The servo's output shaft and last gear. Stall torque is 0.39 N m, with 54 N sideways at the horn. z = 0 is the shaft's lower end.

- Ball bearings, 5 mm bore: z = 0 to 3 and 11.8 to 14.8.
- Driving pinion: 11 teeth, module 0.4, shift +0.4, 8.6 mm away, teeth z = 6.3 to 9.5. Ratio 32:11. Side walls 6.86 mm from the axis.
- Gears on the pinion's axis leave 3.0 mm radius round the shaft at z = 3.2 to 4.2, and 3.1 mm at 9.5 to 11.5.
- Fixed stops: radial faces at ±108 deg from the side opposite the pinion, beyond 4.7 mm radius, above z = 9.5. Travel ±96 deg.
- Horn: 25-tooth serration, 4.9 over 4.4 mm, z = 15.1 to 17.9; M2.5 screw entering 5.2 mm.
- Sensor coupler from below: 3.4 mm round, flat 1.21 mm from the axis, 5.5 mm long, 90 deg from mid-travel. It needs 0.3 mm end room.

Our finest hob is module 0.3. 30,000 a year.

The serration's pitch is about 0.58 mm, against 0.94 mm for a module 0.3 hob, so we can't cut it. At this volume metal injection moulding forms it, and brings the wheel, stop lug and D socket with it in one piece. The steel is 42CrMo4, hardened after tapping.

The wheel has 32 teeth and a 2.8 mm face. It is 13.3 mm across, 0.2 mm from the walls. The lug on top spans 24 deg, so its radial sides meet the stops flat at ±96 deg.

Both journals are ground to 4.99 mm and slide into the bearings, so no press force passes through the balls. Collars of 5.6 mm bear on the inner rings with 0.15 mm of float.

The socket is 3.5 mm across and 5.8 mm deep; its flat lets the coupler in one way only. The shaft is cored out behind it up to the thread. At the serration's root, outside the M2.5 thread, torsion at stall is 26 MPa.

CAD program (build123d, mm):

```python
"""Output gear."""

from math import acos, cos, pi, radians, sin, tan
from build123d import *

DRAFT = 0.6
PRESSURE_ANGLE, SHIFT, BACKLASH = 20, 0.4, 0.1  # pinions +SHIFT, wheels -SHIFT; backlash in modules, off the wheels
TOPPING = 0.1  # in modules, off the pinions' diameter: it leaves their tips a land
COARSE_M = 0.4
OUTPUT_TEETH = 32
OUTPUT_FACE = 2.8
EDGE, LEAD_IN = 0.1, 0.3
DECK_Z = 18.8
END_FLOAT = 0.15
OUTPUT_WHEEL_Z = 22.2
BEARING_W = 3
LOW_BEARING_Z = DECK_Z - BEARING_W
HIGH_BEARING_Z = 27.6
JOURNAL_D, COLLAR_D = 4.99, 5.6  # the shaft slides into both bearings, so that no press force passes through their balls
SPLINE_TEETH, SPLINE_D, SPLINE_ROOT_D, SPLINE_L = 25, 4.9, 4.4, 2.8  # 25T servo spline, 5 mm class
SPLINE_LAND = 0.2
SHAFT_TOP_Z = 33.7
THREAD_D = 2.5
THREAD_DEPTH = 6
TAP_DRILL = 2.05
TAP_DRILL_DEPTH = 7
KEY_D, KEY_FLAT, KEY_DEPTH = 3.5, 1.25, 5.8  # D socket in the shaft: the coupler enters one way only
LUG_R = 6.3
LUG_H = 1.8
LUG_ANGLE = 24
BASE = (Align.CENTER, Align.CENTER, Align.MIN)


def up(z):
    return Plane.XY.offset(z)


def polar(r, angle):
    return r * cos(angle), r * sin(angle)


def tip_d(module, teeth, shift):
    return module * (teeth + 2 + 2 * shift - (TOPPING if shift > 0 else 0))


def gear_outline(module, teeth, shift, backlash=BACKLASH):
    """Involute spur teeth, the first one on +x."""
    pitch_r = module * teeth / 2
    base_r, tip_r = pitch_r * cos(radians(PRESSURE_ANGLE)), tip_d(module, teeth, shift) / 2
    root_r = pitch_r + (shift - 1.25) * module
    thickness = module * (pi / 2 + 2 * shift * tan(radians(PRESSURE_ANGLE)) - (backlash if shift < 0 else 0))

    def involute(r):
        return tan(acos(min(base_r / r, 1))) - acos(min(base_r / r, 1))

    def half(r):
        return thickness / 2 / pitch_r + involute(pitch_r) - involute(r)

    foot_r = max(base_r, root_r)
    flank = (foot_r, (foot_r + tip_r) / 2, tip_r)
    with BuildSketch() as outline:
        with BuildLine():
            for k in range(teeth):
                a, step = 2 * pi * k / teeth, 2 * pi / teeth
                for side in (-1, 1):
                    ThreePointArc(*[polar(r, a + side * half(r)) for r in flank])
                    if root_r < foot_r:
                        Line(polar(root_r, a + side * half(foot_r)), polar(foot_r, a + side * half(foot_r)))
                ThreePointArc(polar(tip_r, a - half(tip_r)), polar(tip_r, a), polar(tip_r, a + half(tip_r)))
                ThreePointArc(polar(root_r, a + half(foot_r)), polar(root_r, a + step / 2), polar(root_r, a + step - half(foot_r)))
        make_face()
    return outline.sketch


def spline_points(grip=0, turn=0):
    """Corners of the straight-sided 25T serration; SPLINE_LAND is the share of a pitch that tips and roots take."""
    step = 2 * pi / SPLINE_TEETH
    corners = [(SPLINE_D, -SPLINE_LAND / 2), (SPLINE_D, SPLINE_LAND / 2), (SPLINE_ROOT_D, 0.5 - SPLINE_LAND / 2), (SPLINE_ROOT_D, 0.5 + SPLINE_LAND / 2)]
    return [polar((d - grip) / 2, radians(turn) + (k + share) * step) for k in range(SPLINE_TEETH) for d, share in corners]


def half_section(*points):
    """A turned section from (radius, height) corners."""
    with BuildSketch(Plane.XZ) as section:
        Polygon(*points, align=None)
    return section.sketch


SHAFT_L = SHAFT_TOP_Z - LOW_BEARING_Z
WHEEL_AT, SHOULDER_AT = OUTPUT_WHEEL_Z - LOW_BEARING_Z, HIGH_BEARING_Z - END_FLOAT - LOW_BEARING_Z
JOURNAL_END = HIGH_BEARING_Z + BEARING_W - LOW_BEARING_Z


def d_outline(d, flat):
    """A round with one flat, toward +y."""
    with BuildSketch() as outline:
        Circle(d / 2)
        with Locations((0, flat)):
            Rectangle(d, d, align=(Align.CENTER, Align.MIN), mode=Mode.SUBTRACT)
    return outline.sketch


def moulded_output_gear(stock=0):
    """Shaft, wheel, stop lug, spline and sensor socket in one metal moulding, with stock on the two journals."""
    journal_r, collar_r, spline_r = JOURNAL_D / 2 + stock, COLLAR_D / 2, SPLINE_D / 2
    wheel_top, spline_at = WHEEL_AT + OUTPUT_FACE, SHAFT_L - SPLINE_L
    with BuildPart() as gear:
        revolve(half_section((0, 0), (journal_r - LEAD_IN / 2, 0), (journal_r, LEAD_IN), (journal_r, BEARING_W), (collar_r, BEARING_W),
                             (collar_r + 0.04, WHEEL_AT), (collar_r + 0.04, wheel_top), (collar_r, SHOULDER_AT), (journal_r, SHOULDER_AT),
                             (journal_r, JOURNAL_END), (spline_r + 0.01, spline_at), (0, spline_at)), Axis.Z)
        with BuildPart():
            with BuildSketch(up(spline_at)):
                Polygon(*spline_points(), align=None)
            extrude(amount=SPLINE_L)
            revolve(half_section((0, spline_at), (spline_r + 0.01, spline_at), (spline_r + 0.01, SHAFT_L - LEAD_IN), (spline_r - LEAD_IN, SHAFT_L), (0, SHAFT_L)),
                    Axis.Z, mode=Mode.INTERSECT)
        extrude(up(WHEEL_AT) * gear_outline(COARSE_M, OUTPUT_TEETH, -SHIFT), OUTPUT_FACE)
        # the stop lug stands over teeth that never come into mesh
        with BuildSketch(up(wheel_top)):
            Polygon((0, 0), *[polar(2 * LUG_R, side * radians(LUG_ANGLE / 2)) for side in (-1, 1)], align=None)
            Circle(LUG_R, mode=Mode.INTERSECT)
        extrude(amount=LUG_H)
        # socket for the coupler; the shaft is cored out behind it
        extrude(d_outline(KEY_D, KEY_FLAT), KEY_DEPTH, taper=DRAFT / 2, mode=Mode.SUBTRACT)
        Cone(KEY_D / 2 + 2 * EDGE, KEY_FLAT - EDGE, 3 * LEAD_IN, align=BASE, mode=Mode.SUBTRACT)
        with Locations((0, 0, KEY_DEPTH)):
            Cone(TAP_DRILL / 2, TAP_DRILL / 2 - 0.05, SHAFT_L - TAP_DRILL_DEPTH - KEY_DEPTH, align=BASE, mode=Mode.SUBTRACT)
    return gear.part


with BuildPart() as gear:
    add(moulded_output_gear())
    with Locations((0, 0, SHAFT_L)):  # M2.5 for the horn screw
        CounterSinkHole(THREAD_D / 2, THREAD_D / 2 + EDGE, THREAD_DEPTH, 90)
        Hole(TAP_DRILL / 2, TAP_DRILL_DEPTH + 1)

result = gear.part
```
